The battery bay of an office robot is closed on one side by a thin copper panel, 1 mm thick and 208 mm long. Its lower edge needs holding down and shielding from knocks.

- Datum: the panel's lower front corner, on its outer face.
- Two M3 threads in the posts behind the panel lie 7 mm above the datum, 6 and 162 mm back from it. The panel has 3.4 mm holes there.
- Cover the edge to within 5 mm of the panel's ends, and do not hang below it.
- Another row of screws, with heads 5.7 mm across, lies 33 mm above the datum and must stay free.
- Stand out no more than 6 mm, as the robot turns in tight places.
- A knock of 50 N may land anywhere along it, also behind the rear post.
- One a year, with no sharp corners.

A flat strip clamps the thin edge against both posts and takes the knocks itself. I laser-cut it from 4 mm 6061 plate, drill it and tumble it to take off the edges.

It is 208 mm long, like the panel, and 14 mm high. The screws run along its middle, 7 mm up, so its lower edge is flush with the panel's and the upper screws stay free. The ends are rounded to 4 mm. Two 3.4 mm holes match the posts.

The worst knock lands on the free rear end, 46 mm behind the second screw. Its moment is 50 x 46 = 2,300 N mm. At the hole 10.6 mm of height is left, so the stress is 2,300 / (10.6 x 4²/6) = 81 MPa, under a third of yield. The strip stands out 4 mm, and 5.7 mm over the heads of its M3 button-head screws.

The part in CadQuery (millimetres):

```python
"""Side rail, drawn lying flat: x runs back along the panel, y up and z outward from its face.
The origin lies 84 mm behind the brief's datum and 7 mm above it."""

import cadquery as cq

CLEAR = {2.5: 2.7, 3: 3.4, 4: 4.5, 5: 5.5}
BAY_POST = (25, 12)
BAY_POST_AT = (114.5, 78)
REAR_Y = 124
RAIL = (4, 14)

BAY_YS = (-BAY_POST_AT[1], BAY_POST_AT[1])
PANEL_FRONT = -BAY_POST_AT[1] - BAY_POST[1] / 2
nose = 0

front = PANEL_FRONT - nose
result = (
    cq.Workplane("XY")
    .center((REAR_Y + front) / 2, 0)
    .rect(REAR_Y - front, RAIL[1])
    .extrude(RAIL[0])
    .edges("|Z")
    .fillet(4)
    .faces(">Z")
    .workplane(origin=(0, 0, 0))
    .pushPoints([(y, 0) for y in BAY_YS])
    .hole(CLEAR[3])
)
```
